The back and crown of the robot's housing must open for work on the electrics, and shed rain when shut.

Coordinates are (mm behind the housing's front, height). The fixed roof ends at a ridge at (187, 246.4) and falls forward at 17°; sealing tape 3 mm thick, to be squeezed to 2, goes between it and your part. Two tubes under the crown, 20 mm square with their middles 197 and 280 behind the front, reach up to 248.5. Behind, two posts and the floor's upturned edge present a face at 518.5; the edge holds six M4 nuts at height 84, at 118, 354 and 590 mm either side of the middle. Carrying handles screw into the posts by M10 studs at height 172, 720 mm either side.

The end plates' inner faces are 1492 mm apart, and they slope from (346, 250) to (520, 203). Above height 197 they carry foam that needs a 2 mm gap. The front edge needs holding without screws from outside. Mains is wired beneath the cover, so it must be earthed, through the floor. Quantity: 40 a year.

Rain decides the front edge: the cover laps 12 mm over the roof's ridge and down its slope, so water runs over the joint and not into it. The crown lies at 249.5, which leaves the tape its 2 mm.

It is one piece of 1 mm 5052 sheet with three bends: back, rear slope, crown and lap. The blank is about 480 x 1492 mm, within a normal press brake, and the bends stiffen the long panel. Powder coat protects it. Serrated M4 washers under the heads of the six screws in the back cut through the coat, and earth the cover through the floor's edge.

Along the back, six 5 mm holes take the M4 screws and two 11 mm holes the handles' studs, so the handles clamp the sheet to the posts. For the front edge, ten 4 mm holes in the crown, in five pairs, take studs for catches that hook under a roof tube. No screw shows on top.

Above height 197 the ends are cut back 1.8 mm, so that they squeeze the foam and not the end plates.

CAD program (FreeCAD, mm):

```python
"""Service cover. x = 0 is the housing's front, and all behind it has negative x; y = 0 is the middle, and z is the height."""

import math
import FreeCAD as App
import Part
from FreeCAD import Vector

X = Vector(1, 0, 0)
NZ = Vector(0, 0, -1)
SIDES = (-1, 1)  # left end, right end
CLEAR = {3: 3.4, 4: 4.5, 5: 5.5, 6: 6.6, 8: 9, 10: 11}  # ISO 273 medium
END_Y = 746
SHEET_T, SHEET_R, COVER_Y = 1, 1.5, END_Y - 0.2
FRONT_POST_Z = (22, 182)
REAR_POST_Z = (98, 196)
HANDLE_Y = 720
REAR_HANDLE_Z = 172
SEAL_Y = END_Y - 2
RIDGE, CROWN_Z, COVER_LAP, EAVE_Z, REAR_X = (-187, 246.4), 249.5, 12, 189.5, -519.5
SLOPE = math.atan2(RIDGE[1] - EAVE_Z, -RIDGE[0])
COVER_PATH = [(REAR_X, 72), (REAR_X, 202.7), (-346, CROWN_Z), (RIDGE[0], CROWN_Z), (RIDGE[0] + COVER_LAP, CROWN_Z - COVER_LAP * math.tan(SLOPE))]  # laps over the roof, against rain
COVER_SCREWS = (-590, -354, -118, 118, 354, 590)
REAR_SCREW_Z = 84
CATCH_Y = (-600, -300, 0, 300, 600)
CATCH_STUD = (-236, 10)


def outline(points):
    """A face through corners (point, radius); radius 0 leaves the corner sharp."""
    corners = []
    for i, (p, radius) in enumerate(points):
        if not radius:
            corners.append([p])
            continue
        u = (points[i - 1][0] - p).normalize()
        v = (points[(i + 1) % len(points)][0] - p).normalize()
        half = u.getAngle(v) / 2
        reach = radius / math.tan(half)
        middle = p + (u + v).normalize() * (radius / math.sin(half) - radius)
        corners.append([p + u * reach, middle, p + v * reach])
    edges = []
    for corner, following in zip(corners, corners[1:] + corners[:1]):
        if len(corner) == 3:
            edges.append(Part.Arc(*corner).toShape())
        edges.append(Part.LineSegment(corner[-1], following[0]).toShape())
    return Part.Face(Part.Wire(edges))


def drill(body, points, axis, d, depth):
    return body.cut([Part.makeCylinder(d / 2, depth, Vector(*p), axis) for p in points])


def fold(y, path, thickness, radius, length):
    """Bent sheet along path (x, z), from y toward -y; the metal lies to the right of it."""
    path = [Vector(x, y, z) for x, z in path]
    ways = [(b - a).normalize() for a, b in zip(path, path[1:])]
    rights = [Vector(w.z, 0, -w.x) for w in ways]
    near, far = [(path[0], 0)], [(path[0] + rights[0] * thickness, 0)]
    for p, a, b, wa, wb in zip(path[1:], rights, rights[1:], ways, ways[1:]):
        outer = wa.x * wb.z - wa.z * wb.x < 0
        near.append((p, radius + thickness * outer))
        far.append((p + (a + b) * (thickness / (1 + a.dot(b))), radius + thickness * (not outer)))
    near.append((path[-1], 0))
    far.append((path[-1] + rights[-1] * thickness, 0))
    return outline(near + far[::-1]).extrude(Vector(0, -length, 0))


CATCH_STUDS = [(CATCH_STUD[0], y + k * CATCH_STUD[1]) for y in CATCH_Y for k in SIDES]
SEAL_ENDS = (FRONT_POST_Z[1] + 1, REAR_POST_Z[1] + 1)

cover = fold(COVER_Y, COVER_PATH, SHEET_T, SHEET_R, 2 * COVER_Y)
for s in SIDES:
    corner = Vector(REAR_X, min(s * SEAL_Y, s * END_Y), SEAL_ENDS[1])
    cover = cover.cut(Part.makeBox(-REAR_X, END_Y - SEAL_Y, CROWN_Z - SEAL_ENDS[1], corner))
cover = drill(cover, [(REAR_X, y, REAR_SCREW_Z) for y in COVER_SCREWS], X, 5, SHEET_T)
cover = drill(cover, [(REAR_X, s * HANDLE_Y, REAR_HANDLE_Z) for s in SIDES], X, CLEAR[10], SHEET_T)
cover = drill(cover, [(x, y, CROWN_Z) for x, y in CATCH_STUDS], NZ, 4, SHEET_T)

result = cover
Part.show(result)
```
